- One leg of a bent tube that keeps a laser fibre and hoses off the bevel gears in a hollow robot wrist, and keeps the gears' grease in.
- Datum: the point where two gear axes cross at 60°. This leg lies on one axis. A second leg, 62 inside and 69.5 outside, lies on the other and is bonded to it.
- The gear round this leg has a ground 70 mm bore, full size from 28 onward. It turns at up to 120 rpm while the leg stands still.
- An identical leg comes from the far end of that bore, whose datum is 110 away.
- Bought parts to carry: split guide rings 70 × 66.9 × 4 and a rotary seal 70 × 65.1 × 2.2.
- The leg must not tip. The fibre lies against the inside of the bend.
- 600 a year, two per robot.

The leg is turned from 6061 tube, 62 inside to match its partner and 69.5 outside. That leaves 0.25 all round in the gear's bore, so only the rings and the seal touch.

Two ring grooves start at 28.5 and 46. Both lie in the full bore, and their spacing keeps the leg from tipping. The seal's groove is between them, at 34.5; under it 1.55 of wall remains. That groove is 2.3 wide, from 34.5 to 36.8, which gives the 2.2 seal 0.1 of room; at 2.15 it would be 0.05 too narrow. At 120 rpm the rings rub at 0.44 m/s.

The leg ends at 52.5. The one from the other end does the same, so 110 − 105 = 5 stays free between them.

The near end is cut at 30°, half the bend, so two such cuts meet in a flat joint for the adhesive. Inside the bend this leaves a sharp ridge just where the fibre lies. A cutter takes it back by 2, tumbling rounds what is left, and the inner edge at the far end has a 1.5 chamfer.

The part in build123d (millimetres):

```python
"""Idler guide."""

from math import cos, hypot, radians
from build123d import *

def within(frame, inner):
    return Plane(frame.location * (inner.location if isinstance(inner, Plane) else inner))


def chamfered(profile):
    """A turned profile (r, z) or (r, z, chamfer), with its chamfers as points."""
    points = []
    for before, (r, z, *size), after in zip(profile[-1:] + profile, profile, profile[1:] + profile[:1]):
        for other in (before, after) if size else ():
            share = size[0] / hypot(other[0] - r, other[1] - z)
            points.append((r + (other[0] - r) * share, z + (other[1] - z) * share))
        points += [] if size else [(r, z)]
    return points


OBLIQUE = 60
BORE_R = 35
GUIDE_R, GUIDE_BORE, GUIDE_LEGS = BORE_R - 0.25, 31, {"Cable": 39, "Idler": 52.5}
GUIDE_RING, GUIDE_SEAL = (33.45, 4.15), (32.55, 2.3)  # their grooves: radius of the floor, and width
GUIDE_RINGS = {"Cable": (28.5,), "Idler": (28.5, 46)}
GUIDE_SEAL_AT = 34.5
MITRE = Plane(Rot(0, -OBLIQUE / 2, 0))
RIDGE_R, RIDGE_CUT, RIDGE_LENGTH = 26, 2, 5  # the mitre's inner ridge, on which the fibre lies, is milled off and tumbled
RIDGE_SPOT = (GUIDE_BORE / cos(radians(OBLIQUE / 2)) + RIDGE_CUT - RIDGE_R, 0)


def guide_profile(name):
    return [(GUIDE_BORE, -22), (GUIDE_R, -22), (GUIDE_R, GUIDE_LEGS[name], 0.8), (GUIDE_BORE, GUIDE_LEGS[name], 1.5)]


def guide_grooves(name):
    """Radius from and to, z from and to."""
    return [(GUIDE_R, r, z, z + width) for (r, width), z in [(GUIDE_SEAL, GUIDE_SEAL_AT), *[(GUIDE_RING, z) for z in GUIDE_RINGS[name]]]]


def section(profile):
    """The half section of a turned piece, to be revolved about z."""
    return Face(Wire.make_polygon([(r, 0, z) for r, z in chamfered(profile)]))


def rod(r, start, end, frame=Plane.XY, at=(0, 0), end_r=None):
    base = within(frame, Pos(*at, start))
    return Solid.make_cylinder(r, end - start, base) if end_r is None else Solid.make_cone(r, end_r, end - start, base)


def cut(*solids):
    """Feature: takes solids away."""
    add(list(solids), mode=Mode.SUBTRACT)


def groove(r_from, r_to, start, end):
    """Feature: a turned groove."""
    revolve(section([(r_from, start), (r_to, start), (r_to, end), (r_from, end)]), Axis.Z, mode=Mode.SUBTRACT)


name = "Idler"

with BuildPart() as leg:
    revolve(section(guide_profile(name)), Axis.Z)
    for sizes in guide_grooves(name):
        groove(*sizes)
    split(bisect_by=MITRE)
    cut(rod(RIDGE_R, -1, RIDGE_LENGTH, MITRE, RIDGE_SPOT))

result = leg.part
```
